- Sits between the two taper roller bearings, 60 × 95 × 23 mm, in a robot's elbow and sets their preload.
- With both cups pressed home and the shaft fitted, the cones' inner faces stand 75.12 mm apart, nominally. Each eye differs a little.
- Wanted preload: the cones drawn 0.05 mm closer.
- Shaft: 60 mm, pushed through last, with a 1 mm chamfer on its end. It must find the spacer by itself.
- Cages need the last 4 mm at each end free outside 67 mm diameter.
- Smallest bore of a pressed cup: 82.5 mm. The spacer must go in and out through it.
- Circlips and rings between the cups have an 85 mm bore.
- Runs in grease, for life. 300 a year.

Length is the only size that matters closely: 75.12 − 0.05 = 75.07 mm nominal. Each spacer is turned from hollow C45 bar and then ground to its own gauged eye. The cones are gauged on a sliding mandrel, before the shaft's tight fit swells them, and stand 0.03 mm closer then: 75.09 mm nominal. So the spacer is ground to the gauged distance + 0.03 − 0.05 mm, which is 0.02 mm under it.

The ends are 67 mm across for 4 mm, so they bear on the cones and pass under the cages. Between them a collar of 82 mm does two jobs. It slips through a pressed cup with 0.5 mm to spare, so the spacer can come out for another cut without disturbing the cups. It also rests in the 85 mm circlips, where it can drop by only 1.5 mm.

The bore is 60.2 mm with 0.5 mm chamfers. Together with the shaft's own 1 mm chamfer they pick up that drop, and the shaft slides in without anyone reaching the spacer.

The model, in OpenSCAD:

```openscad
// Elbow spacer.

$fn = 180;

// Elbow bearing
bore = 60;
od = 95;
roller = 8.4;
cage = 4;
cone_abutment = 67;
swell = 0.12;

preload = 0.05;      // a spacer is so much shorter than its fitted cones stand apart
spacer_play = 0.5;   // its collar is so much smaller than the cups' bore
spread = 75;         // the distance between the eye's two cups, pressed home

cone_front = (spread + swell) / 2;

// The radius of a cup's raceway, which opens by 14 degrees.
function raceway(z) = (bore + od) / 4 + 0.3 * roller + z * tan(14);

end = cone_front - preload / 2;
collar = spread / 2 - cage;

body_r = cone_abutment / 2;
collar_r = round(10 * (2 * raceway(0) - spacer_play)) / 10 / 2;
bore_r = (bore + 0.2) / 2;

lead = 0.3;          // chamfer of the outer corners
bore_lead = 0.5;     // chamfer of the bore's ends

rotate_extrude()
    polygon([
        // outside, toward +z
        [body_r - lead, -end],
        [body_r, -end + lead],
        [body_r, -collar],
        [collar_r - lead, -collar],
        [collar_r, -collar + lead],
        [collar_r, collar - lead],
        [collar_r - lead, collar],
        [body_r, collar],
        [body_r, end - lead],
        [body_r - lead, end],
        // bore, back toward -z
        [bore_r + bore_lead, end],
        [bore_r, end - bore_lead],
        [bore_r, -end + bore_lead],
        [bore_r + bore_lead, -end]
    ]);
```
